In a robot's finger, a small rod pushes a lever through a cross pin. A sliding shoe sits on each end of the pin, in a slot of the lever. Something must keep each shoe from creeping inward out of its slot.

- Pin: 2 mm, hardened steel.
- Rod eye: 3.4 mm wide, centred on the pin.
- Shoes: inner faces 5.4 mm from the centre, pressed on the pin.
- The part also travels along a guide slot 4.28 mm wide, which it must not touch.
- Side force: a few newtons. The rod's 200 N push goes through the pin, not through this part.
- No grease can be renewed once the finger is closed.
- 1,200 a year, two at each of twelve drives.

The gap between eye and shoe is 5.4 − 1.7 = 3.7 mm. A plain tube 3.5 mm long fills it and leaves 0.2 mm, so the eye can turn without being pinched.

The tube is 3 mm outside, which leaves 0.64 mm to each side of the guide slot. Its 2.1 mm bore slips over the pin by hand, since only the shoe needs a press fit. The 0.45 mm wall is ample for a few newtons along the axis.

Brass runs dry against the steel eye without seizing, and is sold as thin tube of this kind. Each piece is only sawn off and tumbled; a burr on the end face would use up the 0.2 mm of play.

The part in CadQuery (millimetres):

```python
"""Shoe spacer."""

import cadquery as cq

SHOE_SPACER, SHOE_SPACER_LENGTH = (3, 2.1), 3.5  # a tube on each side of the rod's eye keeps the shoes in their slots


def make_ring(d, bore, z0, z1):
    return cq.Workplane("XY", origin=(0, 0, z0)).circle(d / 2).circle(bore / 2).extrude(z1 - z0)


result = make_ring(*SHOE_SPACER, 0, SHOE_SPACER_LENGTH)
```
